Two uprights of a serving robot join in an arch below its screen, and this part covers the arch from above. Measure up from the joint with the upright covers and sideways from the middle. Those covers end at the joint, 227 mm out and 88 mm deep, with inside rebates 1.8 mm deep and 6 mm high. Front and rear covers stand beneath the part; their edges lie 224 mm out at the joint, 210 at 67 mm up, 207 at 170 and 120 at 223, where they turn level. A steel crossbar has its flat top at 223 mm, with M4 threads 46 mm to either side and 5 mm ahead of its centre line. The screen's brackets, 76 mm wide, stand on it from 14 mm behind that line forward. People grab the arch to push the robot. Two-part tool, 1,500 a year.

The part has to drop over everything from above, so it is one arched band of ABS, 3 mm thick and 88 mm deep at its feet, moulded in a tool that opens upward. Its legs draw in toward the top, from 227 to 226.5 mm, then to 213 and 210, so they release from that tool and slide down over the front and rear covers. Their front and rear edges rise 226 mm from joint to top, and parallel to the opening direction they would drag in the tool. So each edge has 0.5° of draft, which leaves the feet 88 mm deep and takes 2 mm off the front and the rear at the top, where the covers beneath stand out by as much.

Hands pull on it, so it rests on the crossbar and is held there by two M4 screws through 4.5 mm holes. The long legs need no screws of their own. At each foot a lip, 1.2 mm thick and 60 mm long, reaches 5 mm down into the upright cover's rebate and stops the leg from being pulled outward.

A 78 mm wide notch, open to the front, lets the screen's brackets through with 1 mm on each side. All holes lie in the top face and are moulded in the opening direction.

The model, in build123d:

```python
"""Arch cap. The joint with the upright covers lies at z = 845; forward is +y."""

import math
from functools import cache
from build123d import *

WALL = 3  # thickness of the band
LUG_DRAFT = 1.2
EDGE_DRAFT = 0.5  # front and rear edges of the band
HALF_DEPTH = 44
NARROW = 213
WIDE = 227
ARCH_TOP = 1071
LOW_STEP, HIGH_STEP, STEP_HALF = 382, 898, 14
ARCH_SEAM = 845
LAP = 6
LAP_T = 1.2
OUTER_LINE = [(NARROW, 100), (NARROW, LOW_STEP - STEP_HALF, 15), (WIDE, LOW_STEP + STEP_HALF, 20), (WIDE, ARCH_SEAM - 2), (WIDE - 0.5, HIGH_STEP - STEP_HALF, 20),
              (NARROW, HIGH_STEP + STEP_HALF, 15), (210, 1017, 25), (121, ARCH_TOP, 15)]
CAP_SCREW_X = 46
SIDES = (-1, 1)


def tan(degrees):
    return math.tan(math.radians(degrees))


def both(half):
    """The corners of a right half, followed by their mirror images."""
    return [*half, *[(-p[0], *p[1:]) for p in reversed(half) if p[0]]]


def oblong(w, h, r=0, x=0, y=0):
    return [(x + i * w / 2, y + j * h / 2, r) for i, j in ((1, -1), (1, 1), (-1, 1), (-1, -1))]


def outline(corners, inset=0):
    """The face within anticlockwise corners (u, v, radius), moved in by inset."""
    points, marks = [Vector(*c[:2]) for c in corners], []
    for k, corner in enumerate(corners):
        come, go = (points[k] - points[k - 1]).normalized(), (points[(k + 1) % len(points)] - points[k]).normalized()
        turn = math.atan2(come.cross(go).Z, come.dot(go))
        inward = Vector(0, 0, 1).cross(come + go).normalized()
        tip = points[k] + inward * (inset / math.cos(turn / 2))
        if len(corner) < 3 or not corner[2]:
            marks.append([tip])
            continue
        radius = max(corner[2] - inset * math.copysign(1, turn), 0.5)
        run, rise = radius * abs(math.tan(turn / 2)), math.copysign(radius / math.cos(turn / 2) - radius, turn)
        marks.append([tip - come * run, tip + inward * rise, tip + go * run])
    edges = []
    for last, mark in zip(marks[-1:] + marks, marks):
        if (mark[0] - last[-1]).length > 1e-6:
            edges.append(Edge.make_line(last[-1], mark[0]))
        if len(mark) == 3:
            edges.append(Edge.make_three_point_arc(*mark))
    return Face(Wire(edges))


def prism(plane, corners, start, end, inset=0):
    return Solid.extrude(plane.offset(start) * outline(corners, inset), plane.z_dir * (end - start))


def lofted(plane, rows):
    """A solid through rows (height over the plane, corners, inset)."""
    return Solid.make_loft([plane.offset(h) * outline(corners, inset).outer_wire() for h, corners, inset in rows], ruled=True)


def drafted(plane, corners, start, end, draft, inset=0):
    """A prism that widens by its draft from start to end."""
    return lofted(plane, [(start, corners, inset), (end, corners, inset - abs(end - start) * tan(draft))])


def peg(at, along, d, length, draft=0):
    """A round pin of diameter d at its start, which widens by its draft."""
    plane = Plane(origin=at, z_dir=along)
    return Solid.make_cone(d / 2, d / 2 + length * tan(draft), length, plane) if draft else Solid.make_cylinder(d / 2, length, plane)


def cut(*solids):
    add(list(solids), mode=Mode.SUBTRACT)


def keep(solid):
    add(solid, mode=Mode.INTERSECT)


def holes(points, d, plane=Plane.XY, reach=500):
    cut(*[peg(plane.from_local_coords((*p, -reach)), plane.z_dir, d, 2 * reach) for p in points])


@cache
def arch_outer(d):
    return prism(Plane.XZ, both(OUTER_LINE), -150, 150, d)


with BuildPart() as cap:
    add(arch_outer(0))
    high = HALF_DEPTH - (1100 - ARCH_SEAM) * tan(EDGE_DRAFT)  # the band grows shallower toward the top, to leave the tool
    keep(prism(Plane.YZ, [(-HALF_DEPTH, ARCH_SEAM), (HALF_DEPTH, ARCH_SEAM), (high, 1100), (-high, 1100)], -300, 300))
    cut(arch_outer(WALL))
    add([drafted(Plane.XY, oblong(LAP_T, 60, 0, s * (WIDE - WALL + 0.8)), ARCH_SEAM - LAP + 1, ARCH_SEAM + 1, LUG_DRAFT) for s in SIDES])  # lips
    cut(prism(Plane.XY, oblong(78, 80, 3, 0, 25), 1050, 1100))  # the screen's brackets stand here
    holes([(s * CAP_SCREW_X, 5) for s in SIDES], 4.5, Plane.XY.offset(ARCH_TOP), 10)

result = cap.part
```
